A drive tube carries torque across the machine to the far wheel. It is steel, 25 mm outside and 20 mm inside. I need the coupling between each end of this tube and a 17 mm hexagon shaft, in one design for both ends.

At one end the shaft is held by a 5 mm spring pin, 26 mm long, through a point 15 mm beyond the tube's end. At the other end the shaft slides freely when the wheel track is changed. That end turns inside a fixed tube of 28 mm bore.

The torque is at most 173 N m, where the tyre slips. There is 60 mm of free length beyond each tube end. It is damp in there, and nobody will service it. We build 300 machines a year.

The 28 mm bore decides the outside. At 26 mm the bush keeps 1 mm clear all round and still gives the 25 mm tube a full face to be welded to.

It is turned from S355 bar, which welds well, and a hexagon of 17.15 mm across flats is broached right through. The 0.15 mm of play lets the shaft slide. Across its corners the hexagon measures 19.8 mm, so it stays within the tube's 20 mm bore.

That leaves 3.1 mm of wall at the corners. The full torque passes only at the welded end, where a 26 / 19.8 mm ring sees about 75 MPa of shear.

The length is 30 mm, which puts the 5 mm cross hole at the middle, 15 mm from the tube. Both bushes have the hole, though only one uses it, so there is one part to make and stock.

Bare S355 rusts in the damp, and rust would fill the 0.15 mm of play and seize the sliding shaft. So both hexagons are packed with water-resistant grease at assembly. The sliding shaft is bare steel too, so it is coated with the same grease over all the length that can enter the bush when the track is changed. Paint goes on the outside only, since a coat inside the hexagon would take up the play as well.

CAD program (OpenSCAD, mm):

```openscad
// Hex bush.

$fn = 96;

SHAFT_HEX = 17;
HEX_PLAY = 0.15;
HEX_BUSH_L = 30;
bush_d = 26;
d = 5;
eps = 0.01;

module hexagon(flats) {
    circle(r = flats / sqrt(3), $fn = 6);
}

difference() {
    cylinder(d = bush_d, h = HEX_BUSH_L);

    translate([0, 0, -eps])
        linear_extrude(HEX_BUSH_L + 2 * eps)
            hexagon(SHAFT_HEX + HEX_PLAY);

    translate([0, 0, HEX_BUSH_L / 2])
        rotate([90, 0, 0])
            cylinder(d = d, h = bush_d + 2, center = true);
}
```
